A painted steel post, 90 x 190 mm with 12 mm corner radii, slides up and down in a socket, with 7 mm of space on every side. At the socket's mouth each face of the post needs a wearing piece that takes up the play. Two M16 setting screws push on it through the socket wall, one 35 mm above and one 35 mm below its centre; each ends in a dog point 8 mm thick and 3 mm long. The socket's rim is 65 mm above that centre. With the post raised, up to 19 kN press on one piece. It moves a few times a shift, in grit and without regular grease. A rig has eight, so 480 a year.

Dry sliding on steel with grit about calls for phosphor bronze. A flat plate is enough, because the screws do the adjusting.

The narrow face of the post is flat over only 66 mm between its corner radii, so the pad is 60 mm wide. At 105 mm high it ends 12.5 mm below the rim. The pressure is then 19,000/6,180 = 3 MPa.

In a 7 mm space I make it 5 mm thick, which leaves 2 mm for setting. Two 8.2 mm holes, 70 mm apart, hang it on the dog points, so it can't slide along with the post. The points are 3 mm long and stay 2 mm below the sliding face.

It is cut from sheet with 4 mm corners and tumbled, since a sharp edge would scrape the post's paint.

The model, in FreeCAD:

```python
"""Socket pad."""

import FreeCAD as App
import Part
from FreeCAD import Vector


SOCKET_SCREWS = (1110, 1180)
SOCKET_PAD = (60, 105, 5)
DOG_POINT = (8, 3)


def both(value):
    return (value, -value)


def make_socket_pad():
    width, height, thickness = SOCKET_PAD
    pad = Part.makeBox(width, height, thickness, Vector(-width / 2, -height / 2, 0))
    corners = [e for e in pad.Edges if e.BoundBox.ZLength > thickness / 2]
    pad = pad.makeFillet(4, corners)
    holes = [
        Part.makeCylinder((DOG_POINT[0] + 0.2) / 2, thickness + 2, Vector(0, y, -1))
        for y in both((SOCKET_SCREWS[1] - SOCKET_SCREWS[0]) / 2)
    ]
    return pad.cut(holes)


result = make_socket_pad()
Part.show(result)
```
